Three fuse links ride in this lid, which a hand swings down through 76 degrees to switch off and then lifts away. From the links' middle and the mounting plate, the base's side walls (87.3 mm out inside, 92 mm outside) have 11.5 mm slots for a pivot at -104 mm, height 57.5 mm, 10.5 mm tracks at 41.5 mm radius about it starting 84.5 degrees from the upward line towards the plate, and catch windows at 32 to 40 mm, height 59 to 65 mm, in grooves 90.5 mm out; partitions 95 mm high stand at ±28.5 mm. Inside the hinge arms, 80.7 mm out, stand the lower contact guard and the skirt of the lower shroud, whose front is 69 mm high; the upper shroud has a recess for the scoop, ±71.5 mm wide, 110 to 154 mm up, with its floor at height 62 mm. The lid carries, at 0 and ±57 mm, windows 47.5 mm wide and fuse retainers screwed at 81 mm, height 96.5 mm, a handle screwed at ±80.2 mm, 111 mm up, height 92 mm, with 27 mm of finger room behind its bar at 135 mm, height 98 mm, and a lock slide with 4 mm of travel, 43 to 87 mm to the right and 82.5 to 96 mm up, whose 6 mm studs stand at 64 and 75 mm when locked, 91.3 mm up; the open stop puts 290 N on each track.

The lid is a large, stiff, insulating shell with many fixings, so it is moulded in PA6-GF30 V0 with 2.5 mm walls. Side slides form the pins, arms and latches.

Each hinge arm has an 11 mm pivot and a 10 mm guide pin, which give 0.5 mm of play in slot and track. They enter the wall by about 3 and 2.5 mm. At the stop a guide pin bears with 290 / (10 x 2.5) = about 12 MPa. A low collar round the pivot takes up side play. Both pins are cored by 4 mm holes, to avoid thick sections.

Latches 1.3 mm thick slide down the grooves, and their pips catch 0.8 mm deep in the windows. Ribs between the poles land on the partitions and stop the lid when shut.

The front has three openings 48 mm wide. Above them a scoop of 36 mm radius gives the fingers room behind the handle, and a shallow bed with two slots guides the lock slide.

The part in CadQuery (millimetres):

```python
"""Lid."""

import math

import cadquery as cq

WALL, PLAY, DRAFT, EDGE_R = 2.5, 0.25, 0.5, 0.8
PITCH = 57
POLES, GAPS = (-PITCH, 0, PITCH), (-PITCH / 2, PITCH / 2)
SCREW_HOLE = 4.5
SCREW_PILOT = 3.4
SCREW_BOSS = 8.6
BLADE_Z = 50
BASE_X = 92
BASE_Y = 115
BASE_Z = 69
RIB = 2
PARTITION_STEPS = ((BASE_Y - 0.5, 59.5), (74, 70.5), (46, 95))
PIVOT = (-104, 57.5)
PIVOT_D = 11
GUIDE_R = 41.5
GUIDE_D = 10
GUIDE_ANGLE = -84.5
WAY_OUT_X = 90.5
GUIDE_WAY_X = 90
LATCH_WINDOW = ((32, 40), (59, 65))
GUARD_Z = BLADE_Z + 23
LOWER_END = 134
TONGUE_Y = (107.5, 113.7)
TONGUE_Z = (20, 33)
GROOVE_W = 1.2
GROOVE_DEPTH = 0.8
LID_X, LID_Y, LID_Z, CHIN_Y = 90.5, (-86, 119), (74.5, 110), -80
FRONT, FRAME_Z = LID_Z[1], LID_Z[1] - WALL
SCOOP, SCOOP_R, SCOOP_X, SCOOP_TIP = (135, FRONT), 36, 70, (151, 66)
OPENING_X, OPENING_Y, SILL_Z = 24, 74, 104
ARM_X, ARM_R, ARM_Y, HUB_R, GAP_Z = 86.5, 48, (-85.5, -52), 9, 51.5  # hinge arms
PIN_X, PIN_BORE, PIN_CHAMFER, COLLAR_D, COLLAR_H = 90.15, 4, 0.6, 16, 0.4
GUIDE_X, GUIDE_CHAMFER = GUIDE_WAY_X - 0.35, 0.2
LATCH_T, LATCH_Y, LATCH_Z, LATCH_PIP_R, LATCH_CATCH, LATCH_LEAD = 1.3, (30.4, 43.6), 59, 3, 0.8, (2.3, 6)
TOOTH_H, DETENT = 1.3, 0.5  # of the detents of lock and windows
BOSSES, BOSS_D, BOSS_BORE, BOSS_HOLE, BORE_FLOOR = ((-71, 91.5), (75, 91.5)), 20.5, 15.5, 8, 4
POCKET_Y, POCKET_Z, SPOKES = ((-90, -49), (66.5, 83.5)), (77, FRONT), ((-75.5, 80), (-66, 103.5))
POCKET_X = ((81.1, 83.5), (82.3, 84.5))  # their floors; the lower one runs on into the hinge arm
LID_RIB_Z = PARTITION_STEPS[2][1]
LID_RIB_Y = 80.5
RETAINER_SCREW_Y = 81
HANDLE_SCREW, HANDLE_SEAT_Z, CUP_D = (80.2, 111), 92, (9, 13)
EAR_X = 9
EAR_Z = (94, 96.5)
SLIDE_X, SLIDE_Y, SLIDE_Z, LOCK_TRAVEL, SEAL_X = (47.2, 86.8), (82.5, 96), (109, 111.2), 4, 50.5
SEAL_EYE_Y = ((78, 81), (83, 86))  # the wire passes behind the bar between these slots
STUD_X, STUD_Y, STUD_D = (64, 75), 91.3, 6
LOCK_Y = (86.3, 96.3)
LOCK_Z = (98, 101.5)
LOCK_PIP_X = 40


def about(middle, width):
    return middle - width / 2, middle + width / 2


def wider(pair, by):
    return pair[0] - by, pair[1] + by


def symmetric(half):
    """The corners of an outline, from those of its right half going up."""
    return [*half, *[(-x, y) for x, y in reversed(half)]]


def side(x=0):
    """A workplane in (Y, Z) at the given X."""
    return cq.Workplane("YZ", origin=(x, 0, 0))


def pad(xs, ys, zs, draft=DRAFT):
    """A block that narrows from the first Z to the second."""
    return (
        cq.Workplane("XY", origin=(sum(xs) / 2, sum(ys) / 2, zs[0]))
        .rect(xs[1] - xs[0], ys[1] - ys[0])
        .extrude(zs[1] - zs[0], taper=draft)
    )


def block(xs, ys, zs):
    return pad(xs, ys, zs, 0)


def pins(places, d, zs, draft=DRAFT):
    """Round bosses or holes that narrow from the first Z to the second."""
    return (
        cq.Workplane("XY", origin=(0, 0, zs[0]))
        .pushPoints(places)
        .circle(d / 2)
        .extrude(zs[1] - zs[0], taper=draft)
    )


def tooth(x, y, z, length):
    """A detent tooth, or its notch, with flanks at 45 degrees and its tip at z."""
    return (
        cq.Workplane("XY")
        .box(2, length, 2)
        .edges("|Y")
        .fillet(0.3)
        .rotate((0, 0, 0), (0, 1, 0), 45)
        .translate((x, y, z - TOOTH_H))
    )


def swung(r, angle):
    """(Y, Z) of a point at r from the lid's pivot."""
    return PIVOT[0] + r * math.cos(math.radians(angle)), PIVOT[1] + r * math.sin(math.radians(angle))


GUIDE_SHUT = swung(GUIDE_R, GUIDE_ANGLE)
SCOOP_EDGE = (LID_Y[1], FRONT - (SCOOP_R**2 - (SCOOP[0] - LID_Y[1]) ** 2) ** 0.5)


def lid_profile(inset):
    """The lid from the side, in (Y, Z), with its chin, front and scoop moved in by inset."""
    heel, chin = (LID_Y[0] + inset, LID_Z[0]), (CHIN_Y + inset, FRONT)
    outline = (
        cq.Workplane("XY")
        .moveTo(*chin)
        .sagittaArc(heel, -1)
        .lineTo(LID_Y[1], LID_Z[0])
        .lineTo(LID_Y[1], FRONT)
        .close()
    )
    return (
        cq.Sketch()
        .face(outline.val())
        .push([(sum(LID_Y) / 2, (FRONT - inset) / 2)])
        .rect(LID_Y[1] - LID_Y[0] + 2, FRONT - inset, mode="i")
        .push([SCOOP])
        .circle(SCOOP_R + inset, mode="s")
        .reset()
    )


def scoop_band(depth):
    """The scoop where it runs on into the shroud: the band from its face down to a depth."""
    way = cq.Vector(FRONT - SCOOP_EDGE[1], SCOOP_EDGE[0] - SCOOP[0])
    middle = cq.Edge.makeTangentArc(cq.Vector(*SCOOP_EDGE), way, cq.Vector(*SCOOP_TIP)).positionAt(0.5)
    return (
        side()
        .moveTo(*SCOOP_EDGE)
        .threePointArc((middle.x, middle.y), SCOOP_TIP)
        .lineTo(SCOOP_TIP[0], SCOOP_TIP[1] - depth)
        .threePointArc((middle.x, middle.y - depth), (SCOOP_EDGE[0], SCOOP_EDGE[1] - depth))
        .close()
        .extrude(SCOOP_X)
    )


room = (
    side()
    .placeSketch(lid_profile(WALL))
    .extrude(LID_X)
    .intersect(pad((-1, LID_X - WALL), wider(LID_Y, 1), LID_Z))
)
for xs, ys in zip(POCKET_X, POCKET_Y):
    room = room.cut(pad((xs[0], BASE_X), wider(ys, RIB), LID_Z[::-1]))

# The right half: shell and scoop
lid = side().placeSketch(lid_profile(0)).extrude(LID_X)
lid = lid.faces(">X").edges(">Z").fillet(EDGE_R)
lid = lid.cut(room).union(scoop_band(WALL + PLAY))

# Rib between the poles: it lands on the base's partition
rib = (
    side()
    .polyline([(LID_RIB_Y, LID_Z[0]), (LID_Y[1], LID_Z[0]), (LID_Y[1], FRONT), (LID_RIB_Y - 1, FRONT)])
    .close()
    .extrude(PITCH)
    .union(block((0, PITCH), LID_Y, (LID_RIB_Z, FRONT)))
    .intersect(side().placeSketch(lid_profile(1)).extrude(PITCH))
    .intersect(pad(about(GAPS[1], RIB + 0.2), wider(LID_Y, 1), (FRONT, GUARD_Z)))
)
lid = lid.union(rib)

# Side pockets with their bored bosses
for (inside, floor), ys, boss in zip(POCKET_X, POCKET_Y, BOSSES):
    pocket = (
        lid_profile(WALL + 0.5)
        .push([(sum(ys) / 2, sum(POCKET_Z) / 2)])
        .rect(ys[1] - ys[0], POCKET_Z[1] - POCKET_Z[0], mode="i")
        .reset()
    )
    lid = lid.cut(side(LID_X).placeSketch(pocket).extrude(floor - LID_X, taper=1))
    lid = lid.union(side(floor).pushPoints([boss]).circle(BOSS_D / 2).extrude(LID_X - floor, taper=1))
    if boss == BOSSES[0]:
        lid = lid.union(side(floor).pushPoints(SPOKES).rect(2 * RIB, BOSS_HOLE).extrude(LID_X - floor, taper=1))
    for d, depth in ((BOSS_BORE, LID_X - inside - BORE_FLOOR), (BOSS_HOLE, LID_X - inside)):
        lid = lid.cut(side(LID_X).pushPoints([boss]).circle(d / 2).extrude(-depth, taper=1))

# Hinge arm: guard and skirt back it, so its pins stay in the wall; the gap over its hub clears the shroud
(y, z), heel = PIVOT, 1 - TONGUE_Y[0]
arm_t = ARM_X - POCKET_X[0][0]
arm = (
    side(ARM_X)
    .pushPoints([PIVOT])
    .circle(ARM_R)
    .extrude(-arm_t)
    .intersect(
        side(ARM_X)
        .polyline([(y - HUB_R, z), (y - HUB_R, z - 2 * HUB_R), (heel, TONGUE_Z[1]), (heel, 0), (0, 0), (0, z)])
        .close()
        .extrude(-arm_t)
    )
    .cut(
        block((POCKET_X[0][0] - 1, ARM_X + 1), (y + HUB_R, ARM_Y[0]), (GAP_Z, BASE_Z))
        .edges("|X")
        .fillet(HUB_R / 2)
    )
    .union(
        side(ARM_X)
        .polyline([(ARM_Y[0], z), (y + ARM_R, z), (ARM_Y[1], LID_Z[0]), (ARM_Y[0], LID_Z[0])])
        .close()
        .extrude(-arm_t)
    )
    .union(side(ARM_X).pushPoints([PIVOT]).circle(HUB_R).extrude(-arm_t))
    .intersect(pad((POCKET_X[0][0], BASE_X), (-LOWER_END, 0), (FRONT, 0)))
)
lid = lid.union(arm)
# collar that takes up the side play
lid = lid.union(side(ARM_X).pushPoints([PIVOT]).circle(COLLAR_D / 2).extrude(COLLAR_H, taper=60))
for centre, d, tip, lead in ((PIVOT, PIVOT_D, PIN_X, PIN_CHAMFER), (GUIDE_SHUT, GUIDE_D, GUIDE_X, GUIDE_CHAMFER)):
    pin = side(ARM_X).pushPoints([centre]).circle(d / 2).extrude(tip - ARM_X)
    lid = lid.union(pin.faces(">X").edges().chamfer(lead))
lid = lid.cut(
    side(PIN_X)
    .pushPoints([PIVOT, GUIDE_SHUT])
    .circle(PIN_BORE / 2)
    .extrude(POCKET_X[0][1] - PIN_X, taper=DRAFT)
)

# Latch: its tapered end finds the groove in the rim, and its pip clicks into the small window
half = (LATCH_Y[1] - LATCH_Y[0]) / 2
latch = (
    side(PIN_X)
    .center(sum(LATCH_Y) / 2, 0)
    .polyline(symmetric([(half - LATCH_LEAD[0], LATCH_Z), (half - 0.1, LATCH_Z + LATCH_LEAD[1]), (half, LID_Z[0])]))
    .close()
    .extrude(-LATCH_T)
    .intersect(pad((PIN_X - LATCH_T, PIN_X), wider(LATCH_Y, 1), (LID_Z[0], LATCH_Z)))
)
pip = (
    cq.Workplane("XZ", origin=(0, sum(LATCH_WINDOW[0]) / 2, 0))
    .pushPoints([(WAY_OUT_X + LATCH_CATCH - LATCH_PIP_R, LATCH_WINDOW[1][1] - 2.2)])
    .circle(LATCH_PIP_R)
    .extrude(3, both=True)
    .intersect(block((PIN_X - LATCH_T / 2, BASE_X), LATCH_WINDOW[0], (0, BASE_Z)))
)
lid = lid.union(latch).union(pip)

# Cup for the handle's screw
lid = (
    lid.union(pins([HANDLE_SCREW], CUP_D[1], (LID_Z[0], HANDLE_SEAT_Z)))
    .cut(pins([HANDLE_SCREW], CUP_D[0], (LID_Z[0], HANDLE_SEAT_Z - WALL)))
    .cut(pins([HANDLE_SCREW], SCREW_HOLE, LID_Z, 0))
    .cut(room.intersect(block((SCOOP_X, LID_X), (SLIDE_Y[1], LID_Y[1]), LID_Z)))
)

lid = lid.union(lid.mirror("YZ"))
for pole in POLES:
    lid = lid.cut(pad(about(pole, 2 * OPENING_X), (LID_Y[0], OPENING_Y), (FRONT, SILL_Z)))
screws = [(pole, RETAINER_SCREW_Y) for pole in POLES]
lid = lid.union(pins(screws, SCREW_BOSS, (FRAME_Z, EAR_Z[1])))
lid = lid.cut(pins(screws, SCREW_PILOT, (EAR_Z[1], FRAME_Z)))

# Bed of the lock slide, groove and eye for a sealing wire, slots for the studs, a rib beside them, and two detent notches
lid = lid.cut(block((SLIDE_X[0] - LOCK_TRAVEL, SLIDE_X[1]), wider(SLIDE_Y, PLAY), (SLIDE_Z[0], FRONT)))
lid = lid.cut(block(about(SEAL_X, GROOVE_W), (OPENING_Y, SLIDE_Y[1] + 1.5), (FRONT - GROOVE_DEPTH, FRONT)))
for ys in SEAL_EYE_Y:
    lid = lid.cut(block(about(SEAL_X, GROOVE_W), ys, (FRAME_Z, FRONT)))
lid = lid.cut(
    cq.Workplane("XY", origin=(0, 0, FRAME_Z))
    .pushPoints([(x - LOCK_TRAVEL / 2, STUD_Y) for x in STUD_X])
    .slot2D(STUD_D + LOCK_TRAVEL, STUD_D + 2 * PLAY)
    .extrude(WALL)
)
lid = lid.union(
    pad((PITCH + EAR_X + 0.5, POCKET_X[1][0] + 0.5), about(LOCK_Y[0] - 1.4, RIB), (FRAME_Z, LOCK_Z[0]))
)
for way in (0, LOCK_TRAVEL):
    lid = lid.cut(tooth(LOCK_PIP_X - way, STUD_Y, FRAME_Z + DETENT, STUD_D))

result = lid
```
